Everything that holds glue on our dispenser hangs on this support; 300 a year. Datum: the barrel's axis, at the support's underside.

From above comes the barrel, a 58 mm tube with 10 mm of M58 × 1.5 thread at its end. It seats at z = 16.5. Its O-ring, 1.5 mm cord in a groove of 55.7 mm diameter, lies 13.5 mm from the end. The air inside is at up to 7 bar, and users may unscrew the tube without venting it.

From below comes an adapter with a spigot of 29.97 mm, 20.5 mm long, sealed by an O-ring at z = 8.5. Four M4 screws on a 42 mm circle, at 45° to the axes, hold it; they reach 7.4 mm in. A 4 mm dowel at 21 mm to the rear sets its angle. It must return to the same place.

Behind, a flat plate stands 53 mm from the axis, with M5 screws at x = ±24, z = 13 and 27. Solvent is wiped over it.

Pressure and a fixed adapter position shape this piece. It is aluminium, 34.5 mm high: a 71 mm round run out to a flat rear face. The outline, pilot and lower holes are milled, the barrel's socket is bored and threaded on a lathe, and it is anodised gold.

The socket is 18 mm deep. Its top 8 mm are a plain 58.1 mm mouth, which squeezes the O-ring by 20 %; the thread and its relief lie below. When the tube is unscrewed, the ring leaves the mouth and vents while three turns still hold. The wall round the mouth is 6.45 mm, so 7 bar gives about 3 MPa.

The 16.5 mm floor has a 30 mm pilot bore, a reamed dowel hole and four M4 threads. The adapter thus stays put when the barrel is turned. 7 bar on the spigot is 495 N, about 124 N a screw. The M5 holes, 15.4 mm deep, end well short of the socket.

The part in build123d (millimetres):

```python
"""Barrel support."""

import math
from build123d import *

UP = (0, 0, 1)
DOWN = (0, 0, -1)
BACK = (0, 1, 0)
STANDING, HANGING = (Align.CENTER, Align.CENTER, Align.MIN), (Align.CENTER, Align.CENTER, Align.MAX)
SIDES = (-1, 1)
PITCH = {3: 0.5, 4: 0.7, 5: 0.8, 6: 1, 8: 1.25}
TAP_DRILL = {3: 2.5, 4: 3.3, 5: 4.2, 6: 5, 8: 6.8}
DOWEL_IN = {4: 6, 6: 12.5}
HEAD_X = 6
TOOL_T = 10
TOOL_Y = 277
BARREL_Y = 224
BARREL_D = 58
SOCKET_L = 18
MOUTH_L = 8
MOUTH_D = BARREL_D + 0.1
SUPPORT_D, SUPPORT_Z, SUPPORT_H = 71, 436, 34.5
NECK_H = 19.5
SPIGOT_D = 30
ADAPTER_CIRCLE = 42
VALVE_Z = 389.5
VALVE_FLAT = 14
SPIGOT_Z = SUPPORT_Z - VALVE_Z - VALVE_FLAT  # on the adapter


def frame(origin, z, x=None):
    return Location(Plane(origin, x_dir=x, z_dir=z))


def facing(way, points):
    return [frame(p, way) for p in points]


def on(parent, places):
    return [parent * p for p in places]


def within(parent, places):
    return on(parent.inverse(), places)


def below(places, depth):
    return [p * Pos(0, 0, -depth) for p in places]


def reverse(places, depth):
    """The same holes seen from the far side of a wall."""
    return [p * Pos(0, 0, -depth) * Rot(180, 0, 0) for p in places]


def corners(x, y, z=0, way=UP, at=(0, 0)):
    return facing(way, [(at[0] + a * x / 2, at[1] + b * y / 2, z) for a in SIDES for b in SIDES])


CARRIAGE = Pos(HEAD_X, 0, 0)
SUPPORT, ADAPTER = Pos(HEAD_X, BARREL_Y, SUPPORT_Z), Pos(HEAD_X, BARREL_Y, VALVE_Z + VALVE_FLAT)
SUPPORT_SCREWS = on(CARRIAGE, facing(BACK, [(s * 24, TOOL_Y + TOOL_T - 5.4, SUPPORT_Z + z) for s in SIDES for z in (13, 27)]))
ADAPTER_SCREWS = on(ADAPTER, corners(ADAPTER_CIRCLE / math.sqrt(2), ADAPTER_CIRCLE / math.sqrt(2), NECK_H + 4.4, DOWN))
ADAPTER_DOWEL = on(SUPPORT, facing(DOWN, [(0, ADAPTER_CIRCLE / 2, 0)]))


def peg(d, z0, z1, mode=Mode.ADD, at=(0, 0)):
    with Locations((*at, z0)):
        Cylinder(d / 2, z1 - z0, align=STANDING, mode=mode)


def drill(places, d, depth, above=0, mode=Mode.SUBTRACT):
    with Locations(*below(places, -above)):
        Cylinder(d / 2, depth + above, align=HANGING, mode=mode)


def tap(places, d, depth):
    """A blind tapped hole, drilled three pitches deeper than its thread."""
    drill(places, d, depth)
    drill(places, TAP_DRILL[d], depth + 3 * PITCH[d])


def ream(places, d, point=118):
    """A dowel's blind reamed hole, which ends in its drill's point."""
    depth = DOWEL_IN[d]
    drill(places, d, depth)
    drill(places, d - 0.2, depth + 0.5)
    with Locations(*reverse(places, depth + 0.5)):
        Cone(d / 2 - 0.1, 0, (d / 2 - 0.1) / math.tan(math.radians(point / 2)), align=STANDING, mode=Mode.SUBTRACT)


def lead_in(place, d, size=0.5):
    """Chamfers the mouth of a bore."""
    with Locations(place):
        Cone(d / 2 - size, d / 2 + size, 2 * size, align=HANGING, mode=Mode.SUBTRACT)


def barrel_socket(place):
    """Takes an end of the tube, M58 x 1.5. Unscrewed, the O-ring leaves the mouth while three turns still hold."""
    drill([place], BARREL_D, SOCKET_L)
    drill([place], MOUTH_D, MOUTH_L)
    lead_in(place, MOUTH_D, 0.8)


with BuildPart() as support:
    with BuildSketch():
        Circle(SUPPORT_D / 2)
        Rectangle(SUPPORT_D, TOOL_Y - BARREL_Y, align=(Align.CENTER, Align.MIN))
    extrude(amount=SUPPORT_H)
    barrel_socket(Pos(0, 0, SUPPORT_H))
    peg(SPIGOT_D, 0, SUPPORT_H, Mode.SUBTRACT)  # pilot, dowel and screws keep the adapter in its place whatever is done to the barrel
    lead_in(frame((0, 0, 0), DOWN), SPIGOT_D, 0.8)
    ream(within(SUPPORT, ADAPTER_DOWEL), 4, 140)
    tap(within(SUPPORT, below(ADAPTER_SCREWS, SPIGOT_Z - NECK_H - 4.4)), 4, 9)
    tap(within(SUPPORT, below(SUPPORT_SCREWS, TOOL_T - 5.4)), 5, 13)

result = support.part
```
